This is the lever that a user moves to switch a 160 A circuit breaker. It sits on a steel yoke that swings about a fixed pivot. Sizes are from that pivot: x outwards along the lever, y up, z across.

- The yoke's flat, 1.5 mm thick, faces outwards at x = 28, from y = −4.7 to 7.5. The middle 12 mm of its upper edge bends back towards the pivot as a flange. A hole at y = 0.4 takes a 2.5 × 12 mm countersunk screw from behind.
- Two spring hooks stand up to 2 mm in front of the flat at z = ±7.3. They enter through notches open at its lower edge, which must be shut.
- The lever swings from 10° below horizontal to 28° above.
- It passes a window 16 mm wide, from 9.3 mm below the pivot to 22.3 mm above. The cover behind it is hollowed to a radius of 31.8 mm, 20 mm wide. Below the window, whatever closes it must also pass a slot 17.7 mm wide. The window must stay closed at every angle.
- Tip within 50 mm of the pivot.
- 120 N at the tip, either way.
- Insulating and flame-retardant; 200,000 a year.

The window has to stay shut through 38° of swing, so the grip grows out of a curved skirt of 31.5 mm radius, 1.2 mm thick. It spans from −48° to +56° and is 17.2 mm wide, wider than the window.

Glass-filled polyamide, injection moulded, gives the strength and insulation. It must be a flame-retardant grade, PA6-GF30 V0, as the plain one burns. The grip is 14.7 × 6.1 mm. With 120 N at 44.7 mm, its root sees 120 × 13.2/85 = 19 MPa. Two pockets beside the screw core it out, so that the walls there are under 2 mm.

Below the skirt, pads rest on the yoke near its upper and lower edges and leave room for the spring hooks between them. Lips reach 1.5 mm over both edges. They keep the handle from sliding, and the lower ones close the notches behind the hooks.

The screw then mainly resists tipping: 120 × 16.7/5.1 = 390 N, held by about 7.5 mm of full thread. A raised band at the tip gives the finger a hold.

CAD program (build123d, mm):

```python
"""Handle. The origin is the yoke's pivot, but here z points outwards along the lever, y up and x across."""

from math import cos, radians, sin, tan
from build123d import *

CUT, BOTH, DRAFT = Mode.SUBTRACT, (-1, 1), 0.5


def polar(r, angle):
    return Vector(r * cos(radians(angle)), r * sin(radians(angle)))


GRIP, GRIP_R, GRIP_BAND = (14.7, 6.1), 44.7, 2.6
SKIRT_R, SKIRT_T, SKIRT_HALF, SKIRT_ARC = 31.5, 1.2, 8.6, (-48, 56)
HANDLE_SCREW, HANDLE_SCREW_Y = (2.5, 12), 0.4
YOKE_T = 1.5
YOKE_TOP = 28
YOKE_WIDE = 12.2
YOKE_OFFSET = 1.4
YOKE_LOW, YOKE_HIGH = YOKE_OFFSET - YOKE_WIDE / 2, YOKE_OFFSET + YOKE_WIDE / 2
FLANGE_HALF = 6


def outline(points, r=0):
    """A polygon with rounded corners. A corner is a point, or (point, its own radius)."""
    corners = [(p, r) if isinstance(p, Vector) or isinstance(p[0], (int, float)) else p for p in points]
    with BuildSketch() as s:
        Polygon(*[Vector(p) for p, _ in corners], align=None)
        for p, radius in corners:
            if radius:
                fillet(s.vertices().sort_by_distance(Vector(p))[0], radius)
    return s.face() if s.face().normal_at().Z > 0 else -s.face()


def drafted(face, z, mode=Mode.ADD, draft=DRAFT):
    """Extrudes a face from z[0] to z[1], narrowing by the draft."""
    solid = Solid.extrude(face, (0, 0, abs(z[1] - z[0])))
    solid = solid.draft(solid.faces().sort_by(Axis.Z)[1:-1], Plane.XY, draft)
    add(Pos(Z=z[0]) * (solid if z[1] > z[0] else solid.mirror(Plane.XY)), mode=mode)


def block(x, y, z, mode=Mode.ADD, r=0):
    (x0, x1), (y0, y1) = sorted(x), sorted(y)
    drafted(outline([(x0, y0), (x1, y0), (x1, y1), (x0, y1)], r), z, mode)


def peg(at, d, z, mode=Mode.ADD, draft=DRAFT):
    high = z[1] - z[0]
    add(Solid.make_cone(d / 2, d / 2 - abs(high) * tan(radians(draft)), abs(high),
                        Plane(Vector(at) + (0, 0, z[0]), z_dir=(0, 0, high))), mode=mode)


def box(x, y, z, mode=Mode.ADD):
    low, high = zip(sorted(x), sorted(y), sorted(z))
    add(Pos(low) * Solid.make_box(*(Vector(high) - Vector(low))), mode=mode)


def pm(half, centre=0):
    return centre - half, centre + half


low, high = YOKE_LOW - 0.1, YOKE_HIGH + 0.1
with BuildPart() as p:
    with BuildSketch(Plane.ZY):
        Circle(SKIRT_R)
        Circle(SKIRT_R - SKIRT_T, mode=CUT)
        Polygon((0, 0), *[polar(60, angle) for angle in SKIRT_ARC], align=None, mode=Mode.INTERSECT)
    extrude(amount=SKIRT_HALF, both=True)
    with BuildPart():  # grip with a crowned tip
        with BuildSketch(Plane.XY.offset(SKIRT_R - 1)):
            RectangleRounded(*GRIP, 1)
        extrude(amount=17, taper=1.5)
        Cylinder(GRIP_R, 8, rotation=(90, 0, 0), mode=Mode.INTERSECT)
    with BuildPart():  # raised band round the tip
        block(pm(GRIP[0] / 2 - 0.15), pm(GRIP_BAND / 2), (GRIP_R - 8, GRIP_R + 1), r=0.3)
        Cylinder(GRIP_R + 0.4, 8, rotation=(90, 0, 0), mode=Mode.INTERSECT)
    seat = (SKIRT_R - SKIRT_T + 0.1, YOKE_TOP)  # saddle, screwed to the yoke
    block(pm(2.6), (low + 1, high - 0.6), seat)
    for s in BOTH:
        block((s * 1.5, s * 8.5), (low - 1.6, low + 1.2), (seat[0] - 0.1, YOKE_TOP))
        block((s * 1.5, s * 8.5), (high - 1.2, high + 1.6), (seat[0] - 0.6, YOKE_TOP))
        for x, y in ((1.6, (low - 1.5, low)), (FLANGE_HALF + 0.2, (high, high + 1.5))):
            box((s * x, s * 8.4), y, (YOKE_TOP, YOKE_TOP - YOKE_T))
        block((s * 2.9, s * 5.4), pm(1.2), (YOKE_TOP, GRIP_R - 2.6), CUT, r=0.5)
    peg((0, HANDLE_SCREW_Y), 2.1, (YOKE_TOP, YOKE_TOP + HANDLE_SCREW[1]), CUT)

result = p.part
```
